- Lower half of a clamp that holds a drone's two battery leads where they leave the tail, so that tugging at the plug doesn't reach the terminals.
- Datum: the parting plane, and the outer tail face.
- Leads: 6.5 mm over soft insulation, 9 mm either side of the centre line, 44 A steady and 125 A at peak. They bend right outside both ends.
- Upper half, already fixed: 46 x 40 mm, with matching grooves 3.05 mm deep.
- M3 threads in the metal frame above, 18 mm either side of centre, 17 and 35 mm in from the tail face.
- At the tail face it passes through a notch 46.6 mm wide, whose lower edge is 7.3 mm under the parting plane.
- The leads may touch no metal edge.
- 60 a year.

The clamp must grip soft leads without cutting them and keep them off metal. I print it in PA12 powder: it insulates, and 60 a year don't pay for a mould.

It is a block of 46 x 40 x 7 mm, which matches the upper half and leaves 0.3 mm in the notch below and at each side. The grooves are cut to 6.5 mm diameter about an axis 0.2 mm above the face, so they are 3.05 mm deep. With the upper half that makes 6.1 mm for a 6.5 mm lead, a squeeze of 0.4 mm. Nearly 4 mm of nylon remains under each groove.

Both ends of each groove flare by 1 mm in radius, because the leads bend there and a sharp mouth would chafe them. Four 3.4 mm holes let M3 screws pass up into the frame, about 4 mm clear of the leads.

CAD program (CadQuery, mm):

```python
"""Lead clamp. The parting plane is z = 0; y = 0 is at mid-length, so the outer tail face is y = 20."""

import cadquery as cq

CLEAR = {3: 3.4, 4: 4.5, 5: 5.5}
TAIL_Y = 226
PANEL_Z = 402
BATTERY_LEAD_D = 6.5
BATTERY_LEAD_X = 9
BATTERY_LEAD_Z = 409
CLAMP_W, CLAMP_SQUEEZE, CLAMP_FLARE, CLAMP_SCREW_X = 46, 0.4, 1, 18  # each clamp is two nylon halves, which keep their leads off the metal
LEAD_CLAMP_L, LEAD_CLAMP_ROWS = 40, (191, 209)  # grips the battery leads where they leave the tail
LEAD_CLAMP_Y = TAIL_Y - LEAD_CLAMP_L / 2


def saddle(d, x, length, height, rows):
    """Half a clamp, under z = 0. Two leads lie in its grooves, at x either side, and leave by flared mouths."""
    clamp = cq.Workplane("XY").rect(CLAMP_W, length).extrude(-height)
    for side in (1, -1):
        end = cq.Plane(origin=(0, side * length / 2, CLAMP_SQUEEZE / 2), xDir=(1, 0, 0), normal=(0, side, 0))
        clamp = (
            clamp.copyWorkplane(cq.Workplane(end))
            .pushPoints([(-x, 0), (x, 0)])
            .cskHole(d, d + 2 * CLAMP_FLARE, 60, length / 2)
        )
    return (
        clamp.copyWorkplane(cq.Workplane("XY"))
        .pushPoints([(across, y) for y in rows for across in (-CLAMP_SCREW_X, CLAMP_SCREW_X)])
        .hole(CLEAR[3])
    )


height = BATTERY_LEAD_Z - PANEL_Z

result = saddle(BATTERY_LEAD_D, BATTERY_LEAD_X, LEAD_CLAMP_L, height, [y - LEAD_CLAMP_Y for y in LEAD_CLAMP_ROWS])
```
